The top of a small pump unit needs a clean panel through which the user reads a lit display and works five touch keys. It lies in a recess of 119.6 x 99.6 mm with 20.3 mm corners, 2 mm deep, and should finish flush. From the recess's centre, the display's opening is 52 x 21 mm at (0, 13), and the keys are in a row at y = -25, spaced by 16 mm. Users may see and feel poorly, and wipe it often. Volume: 20,000 a year.

The panel has to pass light, let touch keys sense through it and look closed when the display is off. Smoked acrylic does all three, moulded against polished steel.

The recess gives the outline: 119 x 99 mm with 20 mm corners and 2 mm thick, which leaves 0.3 mm all round. The edge has 1° of draft, so a plain two-plate mould is enough. I gate it at one end, away from the display.

For users who see poorly, each key has a round dish in the surface, 11 mm wide and 0.4 mm deep. At 16 mm spacing, 5 mm of flat panel stays between dishes, so a finger can feel where one key ends. The dish is shallow, with a sloping edge, and wipes clean.

The five dishes are alike, and if they were bare, power couldn't be told from plus or minus beside it. So each key has its symbol on the dish's 9 mm flat floor, in bold white with strokes 1 mm wide: an M for mode, a plus, the broken ring and bar for power, a minus, and a triangle with two bars for start and pause. The last is the largest, 6.6 x 5 mm, and its 8.3 mm diagonal fits that floor. They are pad-printed after moulding, in a two-component ink for acrylic that stands up to wiping. The program draws the ink as a film 0.02 mm thick; the mould leaves the floors plain. White ink doesn't conduct, so the keys sense through it.

The part in FreeCAD (millimetres):

```python
"""Window."""

import math

import FreeCAD as App
import Part
from FreeCAD import Vector

WINDOW_L, WINDOW_W, WINDOW_R, WINDOW_T = 119, 99, 20, 2
KEYS = [(k * 16, -25) for k in range(-2, 3)]  # mode, plus, power, minus, start and pause
KEY_DISH_D, KEY_DISH = 11, 0.4
SYMBOL, STROKE, INK_T = 6, 1, 0.02
FLOOR = WINDOW_T - KEY_DISH


def outline(inset, z):
    """The window's rounded outline, drawn in by inset, at height z."""
    x, y = WINDOW_L / 2 - WINDOW_R, WINDOW_W / 2 - WINDOW_R
    r = WINDOW_R - inset
    up = Vector(0, 0, 1)
    return Part.Wire([
        Part.makeLine(Vector(x + r, -y, z), Vector(x + r, y, z)),
        Part.makeCircle(r, Vector(x, y, z), up, 0, 90),
        Part.makeLine(Vector(x, y + r, z), Vector(-x, y + r, z)),
        Part.makeCircle(r, Vector(-x, y, z), up, 90, 180),
        Part.makeLine(Vector(-x - r, y, z), Vector(-x - r, -y, z)),
        Part.makeCircle(r, Vector(-x, -y, z), up, 180, 270),
        Part.makeLine(Vector(-x, -y - r, z), Vector(x, -y - r, z)),
        Part.makeCircle(r, Vector(x, -y, z), up, 270, 360),
    ])


def ink(key, wire):
    """A symbol's outline, drawn about the origin, printed on the key's dish."""
    symbol = Part.Face(wire).extrude(Vector(0, 0, INK_T))
    return symbol.translated(Vector(key[0], key[1], FLOOR))


def polygon(*points):
    return Part.makePolygon([Vector(x, y, 0) for x, y in points + points[:1]])


def bar(key, length, width, x=0, y=0):
    """A printed rectangle, centred on x, y from the key's centre."""
    corner = Vector(key[0] + x - length / 2, key[1] + y - width / 2, FLOOR)
    return Part.makeBox(length, width, INK_T, corner)


# smoked, so that only the lit display shows through
taper = WINDOW_T * math.tan(math.radians(1))
window = Part.makeLoft([outline(0, 0), outline(taper, WINDOW_T)], True, True)

dishes = [Part.makeCone(KEY_DISH_D / 2 - 1, KEY_DISH_D / 2, KEY_DISH, Vector(x, y, FLOOR))
          for x, y in KEYS]
window = window.cut(dishes)

# white symbols, pad-printed on the dishes' floors; the mould leaves them out
mode_key, plus_key, power_key, minus_key, start_key = KEYS
symbols = [
    ink(mode_key, polygon(
        (-2.8, -3), (-1.8, -3), (-1.8, 1.2), (0, -1.5), (1.8, 1.2), (1.8, -3),
        (2.8, -3), (2.8, 3), (1.8, 3), (0, 0.3), (-1.8, 3), (-2.8, 3))),
    bar(plus_key, SYMBOL, STROKE),
    bar(minus_key, SYMBOL, STROKE),
    bar(plus_key, STROKE, SYMBOL),
]

# power: a ring, open at the top, and a stem in the gap
outer, inner, gap = SYMBOL / 2, SYMBOL / 2 - STROKE, 2.6 / 2
outer_y = math.sqrt(outer**2 - gap**2)
inner_y = math.sqrt(inner**2 - gap**2)
ring = Part.Wire([
    Part.Arc(Vector(-gap, outer_y, 0), Vector(0, -outer, 0), Vector(gap, outer_y, 0)).toShape(),
    Part.makeLine(Vector(gap, outer_y, 0), Vector(gap, inner_y, 0)),
    Part.Arc(Vector(gap, inner_y, 0), Vector(0, -inner, 0), Vector(-gap, inner_y, 0)).toShape(),
    Part.makeLine(Vector(-gap, inner_y, 0), Vector(-gap, outer_y, 0)),
])
symbols += [
    ink(power_key, ring),
    bar(power_key, STROKE, SYMBOL / 2, y=SYMBOL / 4),
]

symbols += [
    ink(start_key, polygon((-3.3, -2.5), (-0.3, 0), (-3.3, 2.5))),
    bar(start_key, STROKE, 5, x=1),
    bar(start_key, STROKE, 5, x=2.8),
]

result = window.multiFuse(symbols).removeSplitter()
Part.show(result)
```
